- Holds a hollow rubber safety bumper on the 3 mm end cover of a transfer cart.
- The rubber profile will be shaped to suit this part. Its foot is 38 mm high and needs at least 6 mm of rubber beside whatever it grips. It must slide on from the end and be renewable.
- The rubber stands 68 mm out from the cover and folds by 40 mm when hit, so nothing hard may stand more than 13 mm out.
- End caps 3 mm thick close the rubber, and the bumper is 300 mm long over them.
- M5 x 10 screws come through the cover from behind, 75 mm either side of the middle. A signal lead in an 8 mm grommet leaves at the middle.
- Quantity: 240 a year.

The rubber has to slide on endwise, so the rail needs one constant section with an undercut. A T does that: a neck 16 mm high and 4 mm deep against the cover, then a head 26 mm high and 5 mm deep. The rubber's lips lie behind the head, and 6 mm of the 38 mm foot remains above and below it.

Extruded 6063-T6 gives this shape straight from a simple solid die. After that the rail is only sawn to 294 mm, which leaves room for both end caps, then drilled and tapped.

At 9 mm the rail stays well inside the 13 mm limit. It still gives the M5 screws 7 mm of thread once they have passed the cover. The 8 mm hole for the lead's grommet is in the middle.

CAD program (build123d, mm):

```python
"""Bumper rail."""

from build123d import *

BUMPER_L = 300
BUMPER_CAP = 3
BUMPER_CUT = BUMPER_L - 2 * BUMPER_CAP
RAIL_NECK, RAIL_HEAD, RAIL_STEP, RAIL_T, RAIL_SCREW, LEAD_HOLE = 16, 26, 4, 9, 75, 8
SIDES = (1, -1)
X = (1, 0, 0)
Y = (0, 1, 0)
DOWN = (Align.CENTER, Align.CENTER, Align.MAX)
CUT = Mode.SUBTRACT


def facing(x, y, z, way):
    """A place whose z axis points the given way."""
    return Plane((x, y, z), x_dir=Y if way[0] else X, z_dir=way).location


def shape(points, plane=Plane.XY):
    """A sketch through corners (u, v) or (u, v, radius)."""
    turn = sum(a[0] * b[1] - a[1] * b[0] for a, b in zip(points, points[1:] + points[:1]))
    with BuildSketch(plane) as sketch:
        Polygon(*[p[:2] for p in (points if turn > 0 else points[::-1])], align=None)
        for u, v, radius in (p for p in points if len(p) > 2):
            fillet(sketch.vertices().sort_by_distance((u, v, 0))[0], radius)
    return sketch.sketch


def drilled(d, depth, *places):
    """Holes that go down from each place."""
    with Locations(*places):
        Cylinder(d / 2, depth, align=DOWN, mode=CUT)


def mirrored(half):
    return half + [(p[0], -p[1], *p[2:]) for p in half[::-1]]


RAIL_HALF = [(0, RAIL_NECK / 2), (-RAIL_STEP, RAIL_NECK / 2), (-RAIL_STEP, RAIL_HEAD / 2), (-RAIL_T, RAIL_HEAD / 2)]

with BuildPart() as rail:
    extrude(shape(mirrored(RAIL_HALF), Plane.YZ), BUMPER_CUT / 2, both=True)
    drilled(5, RAIL_T, *[facing(side * RAIL_SCREW, 0, 0, Y) for side in SIDES])
    drilled(LEAD_HOLE, RAIL_T, facing(0, 0, 0, Y))

result = rail.part
```
